A servo turns this lever through 148° and so swings a drone's landing leg by way of a link, whose M4-threaded pin stands 24 mm from the servo's axis; 10,000 are needed yearly. With the leg down, lever and link are almost in line and a landing sends 700 N along the link, which must pass into a fixed 12 mm bush and not into the servo, while the small remaining torque, 1.5 N m, goes to a fixed stop 16 mm from the axis, 150° clockwise from the pin as seen from the servo. Measured from the face toward the link, the bush runs from 5.7 to 17.7 mm, and the servo's 25-tooth spline, 5.9 mm in diameter with an M3 thread in its end, reaches in from the far side to 13.8 mm.

Seven hundred newtons on a lever beside its bearing rule out a usual servo horn. This one has its own journal, 11.93 mm across and 12.8 mm long, which turns in the bush; the spline sits inside it and passes torque only.

The load acts about 13.5 mm from the middle of the bush, so the journal also bends: at most 9.5 N m / 141 mm³ = 67 MPa in its hollow section, easy for 7075-T6. That alloy also holds the pin's M4 thread in a 5 mm plate. Milling from bar cuts journal and spline hole in one set-up, so they share an axis; the teeth are then broached.

A tail 6 mm wide meets the stop, with 1.5 N m / 16 mm = 94 N. From the link's side a 7.5 mm counterbore runs 13.8 mm deep, so a flanged M3 screw seats on the end of the spline and keeps the lever on without pulling it against the servo's case.

The part in OpenSCAD (millimetres):

```openscad
// Crank. z points to the servo. The journal runs in the mount's bush.

$fn = 96;

LEAD_IN = 0.3;
CRANK_L = 24;
TAIL_L = 16;
TAIL_W = 6;
TAIL_ANGLE = 150;
SPLINE_D = 5.9;
SPLINE_ROOT = 5.3;
SPLINE_TEETH = 25;
SPLINE_GRIP = 4;
SPLINE_PLAY = 0.02;
LINK_W = 9;
CRANK_T = 5;
CRANK_HUB = 14;
PIN_THREAD = 4;
CRANK_JOURNAL = [11.93, 12.8];
CRANK_SINK = [7.5, CRANK_T + CRANK_JOURNAL[1] - SPLINE_GRIP];  // the crank's screw seats on the end of the servo's spline, and its flange keeps the crank on
end = CRANK_T + CRANK_JOURNAL[1];
eps = 0.01;

function spline_points(play = 0) = [
    for (k = [0 : 2 * SPLINE_TEETH - 1])
        let (r = (k % 2 == 1 ? SPLINE_ROOT : SPLINE_D) / 2 + play, a = k * 180 / SPLINE_TEETH)
            [r * cos(a), r * sin(a)]
];

module arm(length, width) {
    hull() {
        circle(d = width);
        translate([length, 0]) circle(d = width);
    }
}

module crank_outline() {
    // fillets where the arms meet the hub
    offset(r = -4.5) offset(delta = 4.5) {
        circle(d = CRANK_HUB);
        arm(CRANK_L, LINK_W);
        rotate(-TAIL_ANGLE) arm(TAIL_L, TAIL_W);
    }
}

module journal() {
    r = CRANK_JOURNAL[0] / 2;
    rotate_extrude()
        polygon([[0, 0], [r, 0], [r, end - 2 * LEAD_IN], [r - 2 * LEAD_IN, end], [0, end]]);
}

module crank() {
    difference() {
        union() {
            linear_extrude(CRANK_T) crank_outline();
            journal();
        }
        // servo spline, 25 teeth
        translate([0, 0, -eps])
            linear_extrude(end + 2 * eps) polygon(spline_points(SPLINE_PLAY));
        // lead-in of the spline
        translate([0, 0, end - 2 * LEAD_IN])
            cylinder(h = 2 * LEAD_IN + eps, r1 = SPLINE_D / 2 - LEAD_IN - 0.2, r2 = SPLINE_D / 2 + 0.1 + eps);
        // screw sink
        translate([0, 0, -eps])
            cylinder(h = CRANK_SINK[1] + eps, d = CRANK_SINK[0]);
        // pin thread
        translate([CRANK_L, 0, -eps])
            cylinder(h = CRANK_T + 2 * eps, d = PIN_THREAD);
    }
}

crank();
```
